The wheels of a sewer robot slide onto keyed shafts. What is missing is the part that keeps each wheel on its shaft and closes the hub's outer end; 240 a year.

Use the centre of the hub's outer face as datum, with angles from the keyway. The 15 mm shaft ends flush with this face and has an M6 thread in its end. The hub's face is 52 mm across, with M4 threads on a 16 mm radius at 63, 183 and 303 degrees, and M5 threads on a 15.5 mm radius at -13 and 134 degrees. Round it the rubber tyre, with a 52 mm bore, stands 4 mm further out.

Count on 300 N along the shaft, either way. The wheel must come off with ordinary keys, without disturbing the shaft's seals. It runs in sewage and grit.

A disc screwed both to the hub and to the shaft's end holds the wheel against push and pull, so the shaft needs no clip or nut. It is turned from 316 stainless and then drilled.

It is 4 mm thick, which brings it level with the tyre's side, and 51.6 mm across, 0.2 mm clear of the rubber all round. A shallow recess, 17 mm across and 1 mm deep, lowers the head of the central M6 screw and leaves 3 mm beneath it. The 300 N shear that ring with about 3 MPa and load the screw with 15 MPa.

Three countersunk M4 and two M5 button-head screws join disc and hub. The M4 countersinks go 2.2 mm deep and leave 1.8 mm of metal. To change a wheel, only the M6 screw comes out; disc, hub and tyre leave the shaft together.

The part in CadQuery (millimetres):

```python
"""Wheel disc.

The hub's outer face, the brief's datum, lies at z = 32. z runs outward along the shaft and x toward the keyway,
so the angles run anticlockwise as seen from outside.
"""

import math
import cadquery as cq

CH = 0.5                       # lead-in chamfer
CLEARANCE = {2: 2.4, 3: 3.4, 4: 4.5, 5: 5.5, 6: 6.6, 8: 9}
WHEEL_Y = (16, 36)
HUB_Y = 32
WHEEL_SCREW_GRIP = 3


def polar(r, degrees):
    return r * math.cos(math.radians(degrees)), r * math.sin(math.radians(degrees))


wheel = (
    cq.Workplane("XY", origin=(0, 0, HUB_Y))
    .circle(51.6 / 2)
    .extrude(WHEEL_Y[1] - HUB_Y)
    .faces(">Z").edges().chamfer(CH)
    .faces(">Z").workplane(origin=(0, 0, WHEEL_Y[1]))
    .cboreHole(CLEARANCE[6], 17, WHEEL_Y[1] - HUB_Y - WHEEL_SCREW_GRIP)
    .polarArray(16, 63, 360, 3)
    .cskHole(CLEARANCE[4], 2.24 * 4, 90)
    .pushPoints([polar(15.5, angle) for angle in (-13, 134)])
    .hole(CLEARANCE[5])
)

result = wheel
```
